Key cap for an outdoor controller that is used with gloves. Datum: the controller's front face. The shell is 2.2 mm thick there and has an opening of 8.1 × 8.5 mm with 2 mm corners. Keys stand at least 12.6 mm apart, centre to centre. Behind the opening a silicone dome, 4.2 mm across, ends 3.2 mm below the datum. It gives way at 2.3 N, travels 0.8 mm and pushes the cap back. The cap is laid in from behind before the dome mat goes on, must not fall out forwards, and must still be felt when fully pressed. Rain, sun cream and grit get at it; sealing is the mat's job. Six per instrument, 15,000 a year, and 2,500 more in green for the power key.

Polycarbonate, injection moulded: it is tough enough for a thin flange, and the green power key needs only another colour in the same mould. Sun cream can craze it, so that is to be tested. The cap is 7.6 × 8 mm, which leaves 0.25 mm all round in the opening, so that it neither binds nor rattles much. It stands 1.2 mm proud; after 0.8 mm of travel 0.4 is still left to feel. The top edges are rounded by 0.9 mm for the finger, and the sides draw at 1.5 degrees.

A flange 0.8 mm wider on every side holds the cap behind the shell. It is 0.9 mm thick, starts 0.1 below the shell's inner face, and its flat foot rests on the dome at 3.2 mm. At 9.2 × 9.6 mm it stays clear of the next key. The gate is on the flange, out of sight. A solid cap is 4.4 mm thick, nearly five times the flange that feeds it. The flange freezes first, and the middle then shrinks into sinks on the top or voids inside. So the foot has four pockets of 1.9 × 2.1 mm, 2.9 deep, that draw at 1 degree: they leave 1.5 mm at the top and the sides, which a flange of 0.9 can feed, and a cross of ribs that rests on the dome. The ribs are 0.8 mm thick at the foot and 0.9 where they meet the top, 60 % of its thickness; thicker ones would draw sinks into the top themselves. The dome's 2.3 N press on 6 mm² of them with 0.4 N/mm², which silicone bears.

The model, in build123d:

```python
"""Function key."""

import math
from build123d import *

DRAFT_IN, DRAFT_OUT = 1.5, 1
UP = Plane.XY


def slope(degrees):
    return math.tan(math.radians(degrees))


SKIN = 2.2
KEY_TOP = 1.2
KEY_FOOT = -3.2
SMALL_KEY = (7.6, 8)
KEY_WALL, KEY_RIB = 1.5, 0.8  # ribs at the foot; their draft brings them to 0.9 under the top


def turn_at(points, k):
    a, b, c = (Vector(*points[(k + step) % len(points)][:2]) for step in (-1, 0, 1))
    return (b - a).normalized(), (c - b).normalized()


def outline(points):
    """A face through corners (x, y) or (x, y, radius), given counterclockwise."""
    corners = []
    for k, (x, y, *radius) in enumerate(points):
        at, (into, out) = Vector(x, y), turn_at(points, k)
        half = math.radians(into.get_angle(out)) / 2
        reach, bulge = (radius[0] * math.tan(half), radius[0] / math.cos(half) - radius[0]) if radius else (0, 0)
        corners.append((at - into * reach, at + (out - into).normalized() * bulge if reach else at, at + out * reach))
    edges = []
    for (start, middle, end), following in zip(corners, corners[1:] + corners[:1]):
        edges += [Edge.make_three_point_arc(start, middle, end)] if start != end else []
        edges += [Edge.make_line(end, following[0])] if end != following[0] else []
    return Face(Wire(edges))


def inset(points, by):
    """The same corners, moved inward."""
    moved = []
    for k, (x, y, *radius) in enumerate(points):
        into, out = turn_at(points, k)
        shift = Vector(-into.Y - out.Y, into.X + out.X) * (by / (1 + into.dot(out)))
        moved.append((x + shift.X, y + shift.Y, *(max(r - math.copysign(1, into.cross(out).Z) * by, 0.5) for r in radius)))
    return moved


def frame(x0, x1, y0, y1, *radius):
    return [(x0, y0, *radius), (x1, y0, *radius), (x1, y1, *radius), (x0, y1, *radius)]


def pad(at, size, *radius):
    return frame(at[0] - size[0] / 2, at[0] + size[0] / 2, at[1] - size[1] / 2, at[1] + size[1] / 2, *radius)


def prism(plane, points, start, end, draft=0, mode=Mode.ADD):
    """An outline drawn from one height to another, narrowing by its draft."""
    face, way = plane.offset(start) * outline(points), plane.z_dir * math.copysign(1, end - start)
    if not draft:
        return extrude(face, abs(end - start), dir=way, mode=mode)
    return blend(plane, (start, points), (end, inset(points, abs(end - start) * slope(draft))), mode=mode)


def blend(plane, *levels, mode=Mode.ADD):
    """A ruled loft through (height, outline) levels."""
    return loft([plane.offset(z) * outline(points) for z, points in levels], ruled=True, mode=mode)


KEY_FLANGE = -SKIN - 0.1
size = SMALL_KEY
pocket = [(across - KEY_RIB) / 2 - KEY_WALL for across in size]

with BuildPart() as cap:
    prism(UP, pad((0, 0), size, 1.8), KEY_FLANGE, KEY_TOP, DRAFT_IN)
    fillet(cap.faces().sort_by(Axis.Z)[-1].edges(), 0.9)
    prism(UP, inset(pad((0, 0), size, 1.8), -0.8), KEY_FOOT, KEY_FLANGE)
    for x in (1, -1):  # pockets against sinks; the cross between them rests on the dome
        for y in (1, -1):
            spot = (x * (pocket[0] + KEY_RIB) / 2, y * (pocket[1] + KEY_RIB) / 2)
            prism(UP, pad(spot, pocket, 0.5), KEY_FOOT, KEY_TOP - KEY_WALL, DRAFT_OUT, Mode.SUBTRACT)

result = cap.part
```
